A pipe crawler raises its camera on a scissor lift, and this shaft ties the lower front ends of the two inner links together and carries the rollers that run in the hull's rails. Measured each way from the middle, the links are 4 mm plates with their inner faces at 32 and holes of 8 mm; the rollers, 8 mm in bore, reach from the link to 44.3 and run in slots in 2 mm rails at 42 to 44, and an M5 screw with a 15 mm washer keeps each one on. When the lift runs against the slots' ends the shaft takes about 350 N, possibly all on one side. It gets wet and gritty; 200 a year.

Both links must move together, so the shaft is fixed in them and only the rollers turn. I make it from 10 mm bright bar in 303 and turn just the ends, which leaves a 1 mm shoulder at 32 for each link to seat on.

The seat is 8.03 mm, pressed into the link's 8 mm hole. Beyond the link it drops to 7.94 mm so that the roller spins freely. The ends stand at 44.6, 0.3 mm past the rollers, so the washers clamp on the shaft and never pinch a roller.

The weakest place is the journal beside the link, where the M5 thread hollows it. With 350 N on one side, 7 mm out, it sees 350 × 7 / 41 = 60 MPa, far below yield.

CAD program (CadQuery, mm):

```python
"""Front shaft."""

import cadquery as cq

PITCH = 0.8  # M5
PRESS = 0.03
SLIP = 0.04
LINK_T = 4
INNER_LINK_Y = 32
PIN_D = 8
PIN_END = 44.6

link_y = INNER_LINK_Y
tight, free = (PIN_D + PRESS) / 2, (PIN_D - 1.5 * SLIP) / 2

# From a link's inner face outward: the pressed seat, then the roller's journal.
half = (
    cq.Workplane("XZ")
    .polyline([
        (0, 0),
        (5, 0),
        (5, link_y),
        (tight, link_y),
        (tight, link_y + LINK_T - 0.3),
        (free, link_y + LINK_T),
        (free, PIN_END - 0.3),
        (free - 0.3, PIN_END),
        (0, PIN_END),
    ])
    .close()
    .revolve(360, (0, 0, 0), (0, 1, 0))
)

# Blind thread for a screw that ends at tip, with the drill's point.
size = 5
tip = PIN_END - 7
run_out = round(1.7 * PITCH, 1)
core = size - PITCH
thread = (
    cq.Workplane("XZ")
    .polyline([
        (0, PIN_END),
        (size / 2, PIN_END),
        (size / 2, tip - run_out),
        (core / 2, tip - run_out),
        (core / 2, tip - 2 * run_out),
        (0, tip - 2 * run_out - 0.3 * core),
    ])
    .close()
    .revolve(360, (0, 0, 0), (0, 1, 0))
)

result = half.cut(thread).mirror("XY", union=True)
```
